Housing for the two-stage hoist gearbox of a warehouse robot. It rides on the reel shaft and carries the motor. Sizes in mm from the reel shaft's axis, x to the rear, z up; depth from the motor's mounting face.

- Shafts at x 0, 60 and 117, all at z 0. Gear tips: 93, 85.5 and 34.5 across, at depths of 9 to 39.
- Bearings: 42 x 7 at x 0, 32 x 7 at x 60. Outside them a seal 37 x 4 and a cap 28 x 4.
- Motor at x 117: flange 80 square, pilot 70, four M5 threads on a 90 circle. It has its own shaft seal.
- A flat cover closes the far side and holds the other bearings; it is drilled to suit.
- A tie with an M6 screw holds the case against turning at x 198, z 2, depth 20, with up to 230 N.
- Filled with fluid grease, and vented.
- Room: x −54 to 188 apart from the tie; z up to 53.
- 1,000 a year.

The gears run well only if their bearing seats keep their distances, and a casting would need all of those machined anyway. So I mill the case from solid 6061, and bore the seats from the gear side in one clamping.

The gear room is 32 deep and follows the largest wheel with 1 mm to spare. It runs on to x 161, so that the motor's countersunk screws can be driven from inside; their heads are bedded in sealant. The floor is 8 thick under the motor, and 12 where it holds a bearing seat of 7.1, a small shoulder and a 4 mm seal.

Above the room only 4 mm of wall remain, as the space ends there. Below it are 14.5 mm, which take cover screws and a dowel. A lug 20 high reaches back to x 198 for the tie, tapped M6. The breather's hole, 35 above the reel shaft, also serves for filling.

CAD program (build123d, mm):

```python
"""Gear case. Holds 90 g of fluid gear grease, which stands below the seals. It is filled by the breather's hole; liquid gasket lies under cover and motor.

x runs to the rear and y up, with the reel shaft at x = 0, y = 450. z = 0 is the motor's mounting face, and the gears lie at -z.
"""

from math import cos, radians, sin
from build123d import *

CLEAR = {3: 3.4, 4: 4.5, 5: 5.5, 6: 6.6, 8: 9}  # ISO 273
BEARINGS = {"6002": (15, 20.4, 32, 9), "6003": (17, 22.8, 35, 10), "6804": (20, 23.8, 32, 7), "6806": (30, 33.7, 42, 7)}  # bore, inner ring, outside, width
SEALS = {30: 37, 20: 28}
BULKHEAD_X = 198
MOTOR_SQUARE = 80
MOTOR_PILOT = 70
MOTOR_PCD = 90
MOTOR_HOLES = [(MOTOR_PCD / 2 * cos(radians(a)), MOTOR_PCD / 2 * sin(radians(a))) for a in range(45, 360, 90)]
REEL_Z = 450
MODULE = 1.5
MOTOR_TEETH, WHEEL_TEETH, PINION_TEETH, OUTPUT_TEETH = 21, 55, 20, 60
PINION_X = MODULE * (PINION_TEETH + OUTPUT_TEETH) / 2
HOIST_MOTOR_X = PINION_X + MODULE * (MOTOR_TEETH + WHEEL_TEETH) / 2
GEAR_ROOM = 32
ROOM_R = 47.5
ROOM_END = 161
CASE_FLOOR, CASE_WALL, BREATHER = 8, 12, (0, 485)  # the floor carries the motor; a wall takes a bearing and its seal
CASE_X, CASE_Z = (-53, 176), (388, 501.5)
CASE_SCREWS, CASE_DOWELS = [(-44, 492), (-44, 400), (70, 395), (169, 492), (169, 400)], [(-24, 396), (169, 430)]
TIE_Z = (385, 452)


def outline(*corners):
    """A closed sketch. A corner is (x, y), (x, y, radius) or (x, y, -chamfer)."""
    with BuildSketch(mode=Mode.PRIVATE) as sketch:
        with BuildLine():
            Polyline(*[c[:2] for c in corners], close=True)
        make_face()
        for x, y, size in (c for c in corners if len(c) > 2 and c[2]):
            (fillet if size > 0 else chamfer)(sketch.vertices().sort_by_distance((x, y, 0))[0], abs(size))
    return sketch.sketch


def oblong(x0, x1, y0, y1, r=0):
    return outline((x0, y0, r), (x1, y0, r), (x1, y1, r), (x0, y1, r))


def pad(sketch, start, end, plane=Plane.XY, mode=Mode.ADD):
    """Extrudes a sketch from start to end along the plane's normal."""
    extrude(plane.offset(start).location * sketch, amount=end - start, dir=plane.z_dir, mode=mode)


def pocket(sketch, start, end, plane=Plane.XY):
    pad(sketch, start, end, plane, Mode.SUBTRACT)


def boss(centres, d, start, end, plane=Plane.XY, mode=Mode.ADD):
    with Locations(*[plane.location * Pos(x, y, (start + end) / 2) for x, y in centres]):
        Cylinder(d / 2, abs(end - start), mode=mode)


def holes(centres, d, start, end, plane=Plane.XY):
    boss(centres, d, start, end, plane, Mode.SUBTRACT)


def countersunk(centres, m, mouth, end, plane=Plane.XY, d=None, sunk=0):
    """Holes for ISO 10642 screws of thread m, with their heads at mouth, or sunk below it."""
    d, rim, flip = d or CLEAR[m], 1.12 * m + sunk, Rot(180 * (end > mouth), 0, 0)
    holes(centres, d, mouth, end, plane)
    with Locations(*[plane.location * Pos(x, y, mouth) * flip for x, y in centres]):
        Cone(d / 2, rim, rim - d / 2, align=(Align.CENTER, Align.CENTER, Align.MAX), mode=Mode.SUBTRACT)


def lead_in(builder, diameters, levels):
    """Chamfers the mouths of the seats of these diameters."""
    rings = builder.edges().filter_by(GeomType.CIRCLE)
    chamfer([e for e in rings if e.is_closed and round(2 * e.radius, 2) in diameters and round(e.arc_center.Z, 2) in levels], 0.4)


GEAR_AXES = [(x, REEL_Z) for x in (0, PINION_X, HOIST_MOTOR_X)]  # reel shaft, pinion shaft, motor
CASE_DEEP = CASE_FLOOR + GEAR_ROOM
CASE_PAD = CASE_WALL - CASE_FLOOR
GEAR_SEATS = [BEARINGS[size][2] for size in ("6806", "6804")]  # H7


def gear_seats(builder, room):
    """The bearing seats of case and cover; room is the z of the face toward the gears."""
    for centre, d in zip(GEAR_AXES, GEAR_SEATS):
        holes([centre], d, room - 7.1, room + 7.1)
    lead_in(builder, GEAR_SEATS, (room,))


(front, rear), (low, high), lug, motor = CASE_X, CASE_Z, TIE_Z[1], HOIST_MOTOR_X - MOTOR_SQUARE / 2 - 0.5
with BuildPart() as case:
    pad(outline((front, low, 8), (rear, low, 8), (rear, lug - 10, 9), (BULKHEAD_X, lug - 10, 1), (BULKHEAD_X, lug + 10, 1), (rear, lug + 10, 9),
                (rear, high, 8), (front, high, 8)), -CASE_DEEP, CASE_PAD)
    pocket(oblong(motor, BULKHEAD_X, low, high), 0, CASE_PAD)
    holes(GEAR_AXES[:1], 2 * ROOM_R, -CASE_DEEP, -CASE_FLOOR)
    pocket(outline((0, REEL_Z - ROOM_R), (ROOM_END, REEL_Z - ROOM_R, 9), (ROOM_END, REEL_Z + ROOM_R, 9), (0, REEL_Z + ROOM_R)), -CASE_DEEP, -CASE_FLOOR)
    for centre, d in zip(GEAR_AXES, SEALS.values()):  # through the second bore an anvil backs the shaft at x 60 while a brake drum is pressed on its far end; then the cap shuts it
        holes([centre], d, -CASE_FLOOR, CASE_PAD)
    holes(GEAR_AXES[2:], MOTOR_PILOT, -CASE_FLOOR, 0)
    holes([BREATHER], 8, -CASE_FLOOR, CASE_PAD)
    countersunk([(HOIST_MOTOR_X + x, REEL_Z + y) for x, y in MOTOR_HOLES], 5, -CASE_FLOOR, 0)
    holes(CASE_SCREWS, 5, -CASE_DEEP, 15 - CASE_DEEP)
    holes(CASE_DOWELS, 4, -CASE_DEEP, 11 - CASE_DEEP)
    holes([(lug, -CASE_DEEP / 2)], 6, BULKHEAD_X - 14, BULKHEAD_X, Plane.YZ)
    gear_seats(case, -CASE_FLOOR)
    lead_in(case, SEALS.values(), (CASE_PAD,))

result = case.part
```
